A caliper's slider has to run on a flat steel beam without shake. Design the spring piece that takes up the gap between them. Datum: x from the moving jaw's face, z from the channel's floor.

- The gap between the beam's edge and the slider's rail is 1.0 mm. The edge is flat from z 0.3 to 3.2.
- The piece goes in from above, through an opening from x 6.8 to 55.4.
- Two M2 screws with 90° cone points press it from the rail, at x 13 and 51, z 1.6. They must also stop it creeping along.
- An M2.5 locking screw at x 35 presses it on the beam with up to 300 N. It must protect the beam from the tip and spring back.
- The slider should drag with 3 to 8 N; assume a friction of 0.17 on both edges of the beam.
- Volume: 50,000 a year.

The piece must be springy, yet kind to a ground steel edge, so it is phosphor bronze: one leaf 46 x 3 x 0.5 mm, made in a progressive die and tumbled to take off sharp edges.

It is an arch that stands on the beam with both ends. The long stance keeps the slider from rocking under a light push. The screws press 4 mm inside the ends. The die must bend the leaf's middle to a mean radius of 100 mm; the program draws it as fitted, and a leaf made to that shape would hardly press at all. Free, it rises by more than the gap, so it is held flat while it goes in. At 110 GPa, flattening the leaf takes 110,000 x (3 x 0.5³/12)/100 = 34 N mm, so each end bears with 34/4 = 8.5 N. With the reaction on the other edge that is about 34 N in all, and a drag of 5.8 N. The bending stress is 34/(3 x 0.5²/6) = 272 MPa over the full width, and 408 MPa at the screws' holes, where 2 mm of width is left. Spring-hard bronze stands both.

As fitted, 0.04 mm of arch remains. The locking screw presses that flat and the leaf lifts again when released. The cone points sit in two 1 mm holes, which locate the leaf, and end 0.1 mm short of the beam.

The part in OpenSCAD (millimetres):

```openscad
/* Gib, drawn as fitted. Free, its middle has a mean radius of 100 mm.
The origin is the middle of its rail side, at x 32, z 1.6 on the slider. Here y points up from the channel's floor, and z to the beam.
The screws, 4 mm inside the ends, press it flat:
that takes 34 N mm (270 MPa), or 8.5 N at each end, for a drag of about 6 N. Under a hard squeeze they back it solidly. */

$fn = 96;

GIB_SCREWS_X = [13, 51];
GIB_T = 0.5;
GIB_W = 3;
GIB_L = 46;
GIB_HOLE = 1;
GIB_BOW = 0.04;
GIB_SPAN = GIB_SCREWS_X[1] - GIB_SCREWS_X[0];

GIB_R = (pow(GIB_L / 2, 2) + pow(GIB_BOW, 2)) / (2 * GIB_BOW);
GIB_STEPS = 48;

// Height of the bowed rail side at x
function bow(x) = GIB_R - sqrt(GIB_R * GIB_R - x * x);

module gib() {
    xs = [for (i = [0 : GIB_STEPS]) GIB_L * (i / GIB_STEPS - 0.5)];
    rotate([90, 0, 0])
        linear_extrude(GIB_W, center = true)
            polygon(concat(
                [for (x = xs) [x, bow(x)]],
                [for (i = [GIB_STEPS : -1 : 0]) [xs[i], bow(xs[i]) + GIB_T]]
            ));
}

module holes() {
    for (x = [-GIB_SPAN / 2, GIB_SPAN / 2])
        translate([x, 0, 0])
            cylinder(d = GIB_HOLE, h = 4 * GIB_T, center = true);
}

difference() {
    gib();
    holes();
}
```
